A camera that measures solar cells on a moving belt needs a steady post beside the conveyor, 200 a year, half of them for a second line that mirrors the first, in a machine where a robot and air cylinders work on the same 20 mm steel deck. Taking the post's axis on the deck as datum, the camera's axis lies 92 mm along the belt and 145 mm across it; camera, ring light and their 4 mm aluminium bracket weigh about 1.2 kg, and the bracket's leg hangs behind the post, 20 mm from its axis, from a fold whose flat part begins 597 mm above the deck. The conveyor's side stands 40 mm from the axis toward the camera and a moving clamp passes 55 mm away on the other side, while the camera's cables come down the face that looks away from it along the belt.

The camera can only measure well if its post neither shakes nor turns. A solid bar of 60 x 40 mm is stiff enough: even in its weaker direction, 1 N at the top moves it by 595³/(3 x 69000 x 320000) = 0.003 mm. It also stays clear of both the conveyor and the clamp.

Flat bar in 6063 is sold in this section, so the post is just sawn to length, drilled and tapped. The aluminium bracket is welded to its back, and both are anodised together. At 595 mm the post ends 2 mm below the bracket's bend, so the leg lies flat against it.

Two M10 threads in the foot, 36 mm apart, take screws from under the deck. A single screw would let the post turn, and with the camera 172 mm off the axis, 0.1° would already shift the picture by 0.3 mm. Holes of 5 mm in both narrow sides can take the cable mounts.

CAD program (CadQuery, mm):

```python
"""Camera column. The origin lies on its axis at half its height, 297.5 above the deck; x runs along the belt."""

import cadquery as cq

WAIST = (765, 795)
DECK_T = 20
DECK_Z = WAIST[1] + DECK_T
CAMERA_Z = 1420
CAMERA_POST = (60, 40)

# The bare bar: the two M10 threads in its foot, 18 each side of the axis along x, and the 5 mm holes for the cable mounts are left undrawn
result = cq.Workplane("XY").box(*CAMERA_POST, CAMERA_Z - 10 - DECK_Z)
```
